A vacuum valve's plate closes a 40 mm port from below. Heights are from the seat plane, up into the port.

- Flat metal seat outside the port. The plate is brought in through a 54 mm throat.
- Sealing ring: O-ring 40 x 3.5, to be kept in when the plate lifts, with no trapped gas.
- At 1.5 mm of lift, air from atmosphere must pass at only 2 to 5 l/s.
- Spring from below, 31.5 mm outside and 23.1 inside, its end at 0; 590 to 815 N.
- Bellows from below, 44 mm outside, its end at −5; joined gas-tight.
- Stem, 11.95 mm, its shoulder at 0, with a 7.95 mm tenon up to +6; joined gas-tight, pulling down with up to 2,170 N.
- A fixed 21.5 mm tube round the stem stops the plate after 13 mm, touching it at height 0.
- High vacuum above and outside the bellows, air inside; 100 °C, and 150 °C at bake-out; 2 million cycles.
- Yearly need: 1,500.

Slow pumping is done by shape. A spigot 39.7 mm across and 3 mm high stays in the port at 1.5 mm of lift. The gap is π/4 × (40² − 39.7²) = 18.8 mm², or 3.8 l/s at 0.2 l/s per mm², before losses.

The plate is turned from 316L, which welds to a bellows and suits vacuum. At 52.5 mm it passes the throat with 0.75 mm all round.

The ring lies in a half-dovetail groove. Its 3.2 mm mouth is narrower than the 3.5 mm cord, so the ring stays in. At 2.75 mm deep it leaves 0.75 mm proud, a 21% squeeze before metal meets metal. Two milled notches vent the groove on both sides of the ring.

Underneath, a 32.5 mm pocket takes the spring. A lip about 0.6 mm thick centres the bellows and melts evenly with its thin end. A cone round the tenon's bore stiffens the 3 mm web and gives the weld 6 mm of depth to work in.

The part in build123d (millimetres):

```python
"""Valve plate."""

from build123d import *

EDGE = 0.5
PLATE_D, PLATE_T, CONE_D, CONE_FOOT_D, CONE_Z = 52.5, 4.5, 14, 24, 6  # the cone stiffens the plate round the stem's weld
LIP_D = 45.2
LIP_H = 1.2
CUFF_L = 0.7
THROTTLE_D = 39.7
THROTTLE_H = 3
SEAL_D = 41
DOVETAIL_H, DOVETAIL_MOUTH, DOVETAIL_W, DOVETAIL_TIP, DOVETAIL_LAND, DOVETAIL_R = 2.75, 3.2, 4.7, 1.2, 0.3, 0.15  # a half dovetail
NOTCH_W, NOTCH_H, NOTCH_FROM = 2.4, 2.4, 20.2  # two notches vent the groove on both sides of the ring
BELLOWS_D = 44
POCKET_D = 32.5
TENON_D = 8
RUN = 0.05
PLATE_NOSE = [(CONE_D, CONE_Z), (CONE_FOOT_D, THROTTLE_H), (THROTTLE_D - 0.6, THROTTLE_H), (THROTTLE_D, THROTTLE_H - 0.3), (THROTTLE_D, 0)]
PLATE_FACE = [(PLATE_D, 0, EDGE), (PLATE_D, -1)]
PLATE_BACK = [(LIP_D, -PLATE_T - LIP_H), (LIP_D, -PLATE_T), (PLATE_D, -PLATE_T, EDGE), (PLATE_D, -1)]
PLATE_RECESS = [(BELLOWS_D + RUN, -PLATE_T - LIP_H), (BELLOWS_D + RUN, CUFF_L - PLATE_T - LIP_H), (POCKET_D, CUFF_L - PLATE_T - LIP_H, EDGE), (POCKET_D, 0)]
PLATE_BORE = [(TENON_D + 0.6, 0), (TENON_D, 0.3), (TENON_D, CONE_Z)]
DOVETAIL = [(SEAL_D + 2 * width, z) for width, z in (
    (DOVETAIL_MOUTH, 0), (DOVETAIL_MOUTH, -DOVETAIL_LAND), (DOVETAIL_W, DOVETAIL_LAND + DOVETAIL_TIP - DOVETAIL_H), (DOVETAIL_W, DOVETAIL_LAND - DOVETAIL_H),
    (DOVETAIL_MOUTH, DOVETAIL_LAND - DOVETAIL_H), (DOVETAIL_MOUTH, -DOVETAIL_H), (0, -DOVETAIL_H), (0, 0))]
DOVETAIL[:2] = [(*corner, DOVETAIL_R) for corner in DOVETAIL[:2]]  # the lip is rounded


def section(corners):
    """The half section that a turned outline encloses."""
    with BuildSketch() as half:
        Polygon(*[(c[0] / 2, c[1]) for c in dict.fromkeys(corners)], align=None)
        for d, z, radius in (c for c in corners if len(c) == 3):
            fillet(half.vertices().sort_by_distance((d / 2, z, 0))[0], radius)
    return Plane.XZ * half.face()


with BuildPart() as plate:
    revolve(section(PLATE_NOSE + DOVETAIL[::-1] + PLATE_FACE + PLATE_BACK[::-1] + PLATE_RECESS + PLATE_BORE), Axis.Z)
    with BuildSketch(), PolarLocations(PLATE_D / 2, 2):
        SlotOverall(PLATE_D - 2 * NOTCH_FROM, NOTCH_W)
    extrude(amount=-NOTCH_H, mode=Mode.SUBTRACT)

result = plate.part
```
